A hardened pin of 50 sits in a bore in the robot's lower arm and must neither creep out nor turn. Please design what holds it.

The pin's end lies 0.2 below the arm's machined face. Two M6 threads in that face stand 70 apart, on a line through the pin's centre. The pin itself carries two M6 cap screws, with heads 10 across and 6 high, 17 either side of its centre and square to that line. Take 1 kN as the push along the pin and 5 N m as the torque that tries to turn it.

The pin comes out only for a balancer repair, with hand tools. One a robot, 300 a year.

A strip across the bore's mouth answers both demands: it crosses the pin's end, and a notch in each long edge holds one of the two screw heads. I cut it by laser from 5 mm S235, with no bends.

A plain strip 20 wide would let the pin turn too far. The heads' inner sides are 12 from the centre, so 2 mm would stay free on each side, and a head would meet the edge only when 17 cos a = 10 + 5, after the pin had turned 28° either way. So the strip swells from 20 at its ends to a round middle of 40, with a round notch of radius 5.5 in each long edge, centred 17 from the pin's centre, to take the heads. The notches reach past the heads' middles, so a head meets a wall and not a corner. Their play of 0.5 lets the pin turn about 2° either way. The ends are round, radius 10 about the screw holes, which makes it 90 long. The holes are 6.6 for M6.

Pushed outward, the pin's rim meets the strip about 11 from each screw. Half of 1 kN there bends it with 5.5 N m. Between the notches it is 23 wide, and 5,500 / 96 = 57 MPa is well inside what S235 bears. Two screws free it.

The model, in CadQuery:

```python
"""Keeper."""

import math
import cadquery as cq


def polar(radius, degrees, centre=(0, 0)):
    return (centre[0] + radius * math.cos(math.radians(degrees)), centre[1] + radius * math.sin(math.radians(degrees)))


def circle_of(radius, count, first=0, centre=(0, 0)):
    return [polar(radius, first + 360 * k / count, centre) for k in range(count)]


CLEARANCE = {3: 3.4, 4: 4.5, 5: 5.5, 6: 6.6, 8: 9, 10: 11, 12: 13.5, 16: 17.5, 20: 22}

KEEPER_HOLES = circle_of(35, 2, 60)
KEEPER_THICK = 5
KEEPER_MIDDLE_R = 20  # the strip swells to this round the pin's centre, so that the notches reach past the heads' middles
KEEPER_NOTCHES, KEEPER_NOTCH_D = circle_of(17, 2, 150), 11  # they take the heads of the pin's two screws, with 0.5 free all round

end_r = 10
upper, lower = KEEPER_HOLES
turn = math.degrees(math.acos((KEEPER_MIDDLE_R - end_r) / 35))  # from the strip's axis to where the straight sides touch the arcs

result = (
    cq.Workplane("XY")
    .moveTo(*polar(end_r, 60 - turn, upper))
    .threePointArc(polar(end_r, 60, upper), polar(end_r, 60 + turn, upper))
    .lineTo(*polar(KEEPER_MIDDLE_R, 60 + turn))
    .threePointArc(polar(KEEPER_MIDDLE_R, 150), polar(KEEPER_MIDDLE_R, 240 - turn))
    .lineTo(*polar(end_r, 240 - turn, lower))
    .threePointArc(polar(end_r, 240, lower), polar(end_r, 240 + turn, lower))
    .lineTo(*polar(KEEPER_MIDDLE_R, 240 + turn))
    .threePointArc(polar(KEEPER_MIDDLE_R, 330), polar(KEEPER_MIDDLE_R, 60 - turn))
    .close()
    .extrude(KEEPER_THICK)
    .faces(">Z")
    .workplane(origin=(0, 0, 0))
    .pushPoints(KEEPER_HOLES)
    .hole(CLEARANCE[6])
    .faces(">Z")
    .workplane(origin=(0, 0, 0))
    .pushPoints(KEEPER_NOTCHES)
    .hole(KEEPER_NOTCH_D)
)
```
